This plate stands left of the middle in an air-driven toy car and holds one side of the pump and of an engine. Positions are (forward, up) in mm from the floor under the rear axle; "out" is from the car's middle.
- Right inner frame: meets it at the middle; 4.7 × 1.5 spigots at (85.5, 21), (93, 28.5), (102, 22.5). ST2.2 × 9.5 screws enter from the left.
- Middle frame's tongue: 11.8 thick, reaching 74 forward; screw faces 3 out at (56, 34), (66.5, 25.5). Two more 4.7 spigots of the right frame pass through it there, to 2.9 out, and take the screws.
- Pump pin: 6.4, at (100, 49), ending 10.2 out; 53 N.
- Pump barrel: 24.4 across, in the middle of the car, with 0.5 side play each way: 0.2 in its holder and 0.3 of the holder on the frame. At the bottom of the stroke its axis runs from (22, 72.4) to the pump pin, and its mouth is 7.5 from the pin's axis.
- Cylinder trunnion: 4.5, at (77.5, 28.5), from 20.2 in to 15 out; 6 N, rocking 18° each way.
- Valve pin: 3.0, at (76, 62.9), from 22.9 in to 18.9 out.
- Left side frame: meets it 28 out, with ST2.2 screws at (106, 31.5), (77, 15.8).
- 50,000 a year.

All pins and screws lie across the car, so the mould opens that way and forms every bore without slides. The plate is ABS with a 1.8 mm skin, and a rim toward the middle makes a box section with the right frame.

The pump pin carries the largest load. It gets a boss 11 mm across with a bore 4 mm long. The bore's lead-in and the chamfer on the pin's end leave 3.3 mm to carry, so 53 / (6.4 × 3.3) is about 2.5 MPa. The bore is narrowest at the pin's root.

The side frame stands 20 mm further out. An angled beam with 2 mm walls reaches to it, blended into the skin on a 3.5 mm radius, and both joints have spigots that locate the side frame before its screws go in.

The valve pin sits high and far out. A tower that leans outward reaches it, 2.6 mm thick measured across the car. Because it leans, core and cavity can form both faces, with a step in the parting below it. Below its bend at 58 up, its front edge stands 82 to 83 forward and clears the lowered pump barrel by 0.6 mm, or by 0.2 mm with the barrel fully to one side. An edge 3 mm further forward would clear it by only 0.2 mm, and the barrel's side play is more than that, so the two could rub. Above the bend the edge stays close round the valve pin's boss, which it carries. The right frame's designer is asked to set the edge of its tower back by the same 3 mm.

The part in FreeCAD (millimetres):

```python
"""Left inner frame."""

import FreeCAD as App
import Part
from FreeCAD import Vector
from math import atan2, cos, degrees, radians, sin, tan


def polar(centre, radius, angle):
    return (centre[0] + radius * cos(radians(angle)), centre[1] + radius * sin(radians(angle)))


def bearing(start, end):
    return degrees(atan2(end[1] - start[1], end[0] - start[0]))


def swung(origin, angle, point):
    """A point of a link whose origin and angle are given."""
    return polar(polar(origin, point[0], angle), point[1], angle + 90)


DRAFT = 0.6
WALL = 1.8
PLAY = 0.3
CLOSE_PLAY = 0.2
PILOT_D, CLEAR_D, COUNTERBORE_D = 1.7, 2.5, 4.6
SEAT_D, NUT_BOSS_D, SPIGOT_D, SPIGOT_H = 7.2, 5.2, 4.7, 1.5
SEAT_H = SPIGOT_H + WALL  # from the joint face to the screw's head
WHEEL_R = 22.5
AXLE = (0, WHEEL_R)
MODULE = 0.7
MESH_GAP = 0.1
PINION_Z, SPOKED_Z, SMALL_Z, STRIPED_Z = 20, 60, 24, 60
LAY = polar(AXLE, MODULE * (PINION_Z + SPOKED_Z) / 2 + MESH_GAP, 69)
CRANK = polar(LAY, MODULE * (SMALL_Z + STRIPED_Z) / 2 + MESH_GAP, -6)
ENGINE_X = 28
PIVOT = (77.5, 28.5)
TRUNNION_D = 4.4
TRUNNION_SHOULDER = 7.8
LEVER = 25
LEVER_ANGLE = -103
VALVE_ANGLE = bearing(PIVOT, CRANK) + LEVER_ANGLE + 90
VALVE_FOOT = polar(PIVOT, LEVER + 1.5, VALVE_ANGLE - 90)
SLEEVE_AT = 22
SLEEVE_D = 10.2
SLEEVE_PIN_D = 3
TOWER_PIN = swung(VALVE_FOOT, VALVE_ANGLE, (SLEEVE_AT, 0))
PUMP_PIVOT = (100, 49)
PUMP_PIN_D = 6.4
PUMP_PIN_END = 10.2
SPINE_X = 8
BEAM_SCREW = (106, 31.5)
TIE_SCREW = (77, 15.8)
TONGUE_SCREWS, TONGUE_X, SPINE_SCREWS = [(56, 34), (66.5, 25.5)], 3, [(85.5, 21), (93, 28.5), (102, 22.5)]
INNER_TOWER = ((38.5, SPINE_X - WALL), (66, 21))
TOWER_T = 2.6
BEAM_FRONT, BEAM_REAR, BEAM_TOP, BEAM_BOTTOM, BLEND_R = 112, 102.3, 37.5, 21, 3.5


def outline(points, z=0, inset=0):
    """The wire through corners (x, y) or (x, y, radius) at height z, set in by inset."""
    corners = [Vector(p[0], p[1], z) for p in points]
    hand = 1 if sum(a.cross(b).z for a, b in zip(corners, corners[1:] + corners[:1])) > 0 else -1
    bends = []
    for k, point in enumerate(points):
        come = (corners[k] - corners[k - 1]).normalize()
        go = (corners[(k + 1) % len(points)] - corners[k]).normalize()
        turn = atan2(come.cross(go).z, come.dot(go))
        corner = corners[k] + Vector(0, 0, hand).cross(come + go) * (inset / (1 + come.dot(go)))
        radius = max(point[2] - inset * (1 if turn * hand > 0 else -1), 0.2) if len(point) > 2 else 0
        run = radius * tan(abs(turn) / 2)
        crown = corner + (go - come).normalize() * (radius / cos(turn / 2) - radius) if radius else corner
        bends.append((corner - come * run, crown, corner + go * run, radius))
    edges = []
    for (start, crown, end, radius), following in zip(bends, bends[1:] + bends[:1]):
        if radius:
            edges.append(Part.Arc(start, crown, end).toShape())
        edges.append(Part.LineSegment(end, following[0]).toShape())
    return Part.Wire(edges)


def rectangle(x0, y0, x1, y1):
    return [(x0, y0), (x1, y0), (x1, y1), (x0, y1)]


def strip(start, end, width):
    across = bearing(start, end) + 90
    return [polar(point, side * width / 2, across) for point, side in ((start, -1), (end, -1), (end, 1), (start, 1))]


def taper(length, draft=DRAFT):
    return abs(length) * tan(radians(draft))


def fused(body, *solids):
    for solid in solids:
        body = body.fuse(solid).removeSplitter()
    return body


def pad(points, z0, z1, inset=0, edge=0):
    """A prism that narrows from z0 to z1; edge rounds its far rim."""
    solid = Part.makeLoft([outline(points, z, inset + taper(z - z0)) for z in (z0, z1)], True, True)
    if edge:
        solid = solid.makeFillet(edge, [e for e in solid.Edges if abs(e.CenterOfMass.z - z1) < 0.001])
    return solid


def turned(profile, at):
    """A body of revolution from its half section (radius, length)."""
    points = [Vector(r, 0, z) for r, z in profile]
    face = Part.Face(Part.makePolygon(points + points[:1]))
    return face.revolve(Vector(0, 0, 0), Vector(0, 0, 1), 360).translated(Vector(at[0], at[1], 0))


def boss(at, d, z0, z1, draft=DRAFT, lead=0):
    """A round boss, d across at z0, that narrows to z1; lead chamfers its end."""
    tip, back = d / 2 - taper(z1 - z0, draft), lead if z1 > z0 else -lead
    end = [(tip, z1 - back), (tip - lead, z1)] if lead else [(tip, z1)]
    return turned([(0, z0), (d / 2, z0), *end, (0, z1)], at)


def hole(at, d, z0, z1, draft=0, lead=0):
    """A cored hole, d across at its mouth z0; lead chamfers the mouth."""
    mouth = [(d / 2 + lead, z0), (d / 2, z0 + (lead if z1 > z0 else -lead))] if lead else [(d / 2, z0)]
    return turned([(0, z0), *mouth, (d / 2 - taper(z1 - z0, draft), z1), (0, z1)], at)


def blend(corner, ways, roots=(0.5, 0.5)):
    """Section of the blend in an inside corner: its legs run these ways, and its roots reach this far into the walls."""
    reach = BLEND_R + 0.1
    shape = [(-roots[0], -roots[1]), (reach, -roots[1]), (reach, 0), (0, 0, BLEND_R), (0, reach), (-roots[0], reach)]
    return [(corner[0] + ways[0] * p[0], corner[1] + ways[1] * p[1], *p[2:]) for p in shape]


def leaning(section, x0, x1):
    """A prism along x with the section (y, z)."""
    face = Part.Face(outline(section))
    face.Placement = App.Placement(Vector(x0, 0, 0), App.Rotation(Vector(1, 1, 1), 120))
    return face.extrude(Vector(x1 - x0, 0, 0))


def screw_seat(body, at, joint, outside):
    """Socket, clear hole and counterbore in the piece that lies between the joint and the outside."""
    body = body.cut(hole(at, SPIGOT_D + 0.25, joint, joint + SPIGOT_H + 0.1, 1.5))
    body = body.cut(hole(at, CLEAR_D, joint, joint + SEAT_H))
    return body.cut(hole(at, COUNTERBORE_D + 2 * taper(outside - joint - SEAT_H), outside, joint + SEAT_H, DRAFT))


def screw_spigot(body, at, joint, way):
    """Spigot and pilot hole on the boss that takes the screw; way points to the other piece."""
    body = fused(body, boss(at, SPIGOT_D, joint, joint + way * SPIGOT_H, draft=1.5, lead=0.3))
    return body.cut(hole(at, PILOT_D + 0.12, joint + way * SPIGOT_H, joint - way * 7, 0.8))


def slant(tower, height):
    (h0, x0), (h1, x1) = tower
    return x0 + (x1 - x0) * (height - h0) / (h1 - h0)


def tower_plate(points, tower, thick):
    """A valve tower: its outline cut from a leaning plate that lies on one side of the parting face."""
    (foot, _), (top, _) = tower
    section = [(foot - 8, slant(tower, foot)), (foot, slant(tower, foot)), (top + 4, slant(tower, top + 4))]
    plate = leaning(section + [(h, x + thick) for h, x in section[::-1]], 50, 100)
    return plate.common(Part.Face(outline(points)).extrude(Vector(0, 0, 50)))


def inner_frame_body():
    skin = SPINE_X - WALL
    post = [(BEAM_FRONT, 39, 6), (117.5, 60, 5), (104, 62, 4)]
    spine = [(50, 25.4), (69, 15, 6), (77, 11.5, 5), (BEAM_FRONT, 16.5, 3), *post, (93, 50, 6.5), (93.6, 36.8, 5), (86, 36.5), (66, 39), (50, 43.5)]
    room = [(48, 28.3), (69.8, 16.7, 4), (77.2, 13.4, 3), (110.2, 18, 1.2), (110.2, 39.3, 7), (115.2, 58.5, 3), (106, 59.9), (104, 64), (88, 52), (90, 44), (95.4, 44), (95.8, 34.6, 7), (86, 34.3), (65.7, 37.2), (48, 42.2)]
    rim = [(BEAM_FRONT, BEAM_TOP - 1), *post, (96.8, 54.15), (98.1, 53), (104.6, 60.2, 3), (115.3, 58.6, 3.4), (BEAM_FRONT - 1.7, 39.2, 7), (BEAM_FRONT - 1.7, BEAM_TOP - 1)]
    beam = [(BEAM_REAR, BEAM_TOP), (BEAM_FRONT - 0.1, BEAM_TOP, 1.5), (BEAM_FRONT - 0.1, BEAM_BOTTOM), (BEAM_FRONT - 2.1, BEAM_BOTTOM), (BEAM_FRONT - 2.1, BEAM_TOP - 2), (BEAM_REAR, BEAM_TOP - 2)]
    sleeve = ENGINE_X - SLEEVE_D / 2 - 0.1

    frame = pad(spine, skin, 0).cut(pad(room, 0, skin))
    frame = fused(frame, pad(spine, skin, SPINE_X, edge=1), pad(rim, skin + 0.3, SPINE_X + 1, inset=0.15))
    for k in range(3):
        rib = strip((102.6 + 1.1 * k, 43 + 2.6 * k), (111.8 + 0.7 * k, 42.5 + 2.6 * k), 1.2)
        frame = fused(frame, pad(rib, SPINE_X - 0.2, SPINE_X + 0.7))
    frame = fused(frame, boss(PUMP_PIVOT, 11, skin, PUMP_PIN_END, lead=0.8))
    frame = frame.cut(hole(PUMP_PIVOT, PUMP_PIN_D + CLOSE_PLAY + 0.08, PUMP_PIN_END, skin, DRAFT))  # narrowest at the pin's root
    frame = frame.cut(hole(PUMP_PIVOT, PUMP_PIN_D + CLOSE_PLAY - 0.1, skin, skin + 0.6, lead=0.45))

    frame = fused(
        frame,
        pad(beam, skin + 0.5, ENGINE_X),
        leaning(blend((BEAM_TOP - 0.1, SPINE_X - 0.05), (1, 1)), BEAM_REAR + 0.3, BEAM_FRONT - 1.3),
        pad(rectangle(BEAM_FRONT - 2, 18.5, BEAM_FRONT - 0.4, BEAM_BOTTOM + 0.5), SPINE_X - 1.2, 17),
    )
    for wall in ((BEAM_SCREW[0], BEAM_TOP - 1), (BEAM_FRONT - 1, BEAM_SCREW[1])):
        frame = fused(frame, pad(strip(BEAM_SCREW, wall, 2), skin + 0.5, ENGINE_X))
    for screw, d in ((BEAM_SCREW, NUT_BOSS_D + 0.5), (TIE_SCREW, SEAT_D + 0.1)):
        frame = fused(frame, boss(screw, d, skin, ENGINE_X))
        frame = screw_spigot(frame, screw, ENGINE_X, 1)
        frame = frame.cut(hole(screw, 2.6, skin, ENGINE_X - 8.5, DRAFT))

    frame = fused(
        frame,
        boss(PIVOT, 7.8, skin, ENGINE_X - TRUNNION_SHOULDER - 0.2),
        pad(strip(polar(TIE_SCREW, 2, 90), PIVOT, 1.6), skin + 0.5, 17),
    )
    frame = frame.cut(hole(PIVOT, TRUNNION_D + CLOSE_PLAY + 0.1, ENGINE_X - TRUNNION_SHOULDER - 0.2, skin, DRAFT, lead=0.3))

    tower = [(67, 37.3), (83, 35), (81.7, 58.1, 6), (78, 65, 2), (70, 57, 2)]  # its front edge clears the lowered pump barrel
    frame = fused(frame, tower_plate(tower, INNER_TOWER, TOWER_T))
    for end in (sleeve, 14):
        frame = fused(frame, boss(TOWER_PIN, 5.8, slant(INNER_TOWER, TOWER_PIN[1]) + 0.5, end))
    return frame.cut(hole(TOWER_PIN, SLEEVE_PIN_D + PLAY, sleeve, 14, DRAFT, lead=0.3))


frame = inner_frame_body()
for screw in TONGUE_SCREWS:
    frame = fused(frame, boss(screw, SEAT_D + 0.1, SPINE_X - WALL + 0.5, TONGUE_X, draft=1))
    frame = frame.cut(hole(screw, CLEAR_D, TONGUE_X, SPINE_X))
    frame = frame.cut(hole(screw, COUNTERBORE_D + 0.1, SPINE_X, TONGUE_X + WALL, DRAFT))
for screw in SPINE_SCREWS:
    frame = fused(frame, boss(screw, SEAT_D + 0.1, SPINE_X - WALL + 0.5, 0, draft=1))
    frame = screw_seat(frame, screw, 0, SPINE_X)

result = frame.mirror(Vector(0, 0, 0), Vector(0, 0, 1))
Part.show(result)
```
